Lets the lift motor of a robot slide to tighten its belt. Origin: motor axis, on the plate's underside; x is the way the belt pulls.
- The motor stands on top, shaft down: flange 60 square and 6 thick, pilot 50 x 3, four M4 x 10 screws from above on a 70 circle at 45°.
- Two pads below, 14 wide and 20 long, are centred at (0, ±36), each with an M5 thread for clamping.
- The pads' support has a front face at x = 10 with M4 threads at y ±36, 16 below the underside. Screws 40 long in them pull the plate toward -x.
- Adjustment: 2 mm either way.
- Belt pull 110 N, 9 mm below the underside; motor 1.23 kg.
- The cover's walls are 49 mm from the middle.
- Indoors; 400 a year.

Flat plate with two ears turned down does the whole job, so it is laser-cut and bent, with no tooling to pay for. Steel S235 at 4 mm gives the motor's M4 screws nearly six turns of thread directly in the plate, and zinc keeps it from rusting.

The plate is 86 mm wide, which covers both pads and stays 6 mm off the cover. Two slots, 5.5 mm wide, allow the 2 mm each way. The 50.4 mm centre hole locates the motor's pilot.

Each ear hangs 22 mm down in front of the support, with a 4.5 mm hole for a tension screw. With half the belt's pull, an ear bends with 55 × 18 = 990 N mm on a 14 × 4 section, or 27 MPa. The bends have an inside radius of 4 mm, equal to the thickness. Two screws, one at each side, also let the fitter keep the plate square.

CAD program (CadQuery, mm):

```python
"""Lift motor plate."""

import cadquery as cq

CLEAR = {3: 3.4, 4: 4.5, 5: 5.5, 6: 6.6, 8: 9}

FRAME_60 = dict(pilot=50, circle=70)
TRAVEL = 4  # of a tensioning slot
MOTOR_PLATE_T, MOTOR_PLATE_BEND = 4, 4
TAB_OUT = MOTOR_PLATE_BEND + MOTOR_PLATE_T
PILOT_PLAY = 0.4
TOWER_Y = 36
TOWER_W = 14
LIFT_PLATE_BACK, LIFT_TAB_AT, LIFT_TAB_H, LIFT_SCREW_DROP = -32, 32, 22, 16


def tab(at, height, y):
    """A tension tab whose bend begins at x = at; it hangs down from a plate that lies on z = 0."""
    t, r = MOTOR_PLATE_T, MOTOR_PLATE_BEND
    return (
        cq.Workplane("XZ", origin=(0, y + TOWER_W / 2, 0))
        .moveTo(at - 1, t)
        .lineTo(at, t)
        .tangentArcPoint((at + r + t, -r), relative=False)
        .lineTo(at + r + t, -height)
        .lineTo(at + r, -height)
        .lineTo(at + r, -r)
        .tangentArcPoint((at, 0), relative=False)
        .lineTo(at - 1, 0)
        .close()
        .extrude(TOWER_W)
    )


LIFT_SLOTS = [(0, TOWER_Y), (0, -TOWER_Y)]
LIFT_TAB_HOLES = [(y, -LIFT_SCREW_DROP) for _, y in LIFT_SLOTS]

plate = (
    cq.Workplane("XY")
    .box(LIFT_TAB_AT - LIFT_PLATE_BACK, 2 * TOWER_Y + TOWER_W, MOTOR_PLATE_T, centered=(True, True, False))
    .edges("|Z and <X")
    .fillet(12)
)

face_cuts = (
    cq.Workplane("XY")
    .circle((FRAME_60["pilot"] + PILOT_PLAY) / 2)
    .extrude(MOTOR_PLATE_T)
    .polarArray(FRAME_60["circle"] / 2, 45, 360, 4)
    .circle(2)
    .extrude(MOTOR_PLATE_T)
    .pushPoints(LIFT_SLOTS)
    .slot2D(TRAVEL + CLEAR[5], CLEAR[5])
    .extrude(MOTOR_PLATE_T)
)
plate = plate.cut(face_cuts)

for _, y in LIFT_SLOTS:
    plate = plate.union(tab(LIFT_TAB_AT, LIFT_TAB_H, y))

tab_holes = (
    cq.Workplane("YZ", origin=(LIFT_TAB_AT, 0, 0))
    .pushPoints(LIFT_TAB_HOLES)
    .circle(CLEAR[4] / 2)
    .extrude(TAB_OUT)
)

result = plate.cut(tab_holes)
```
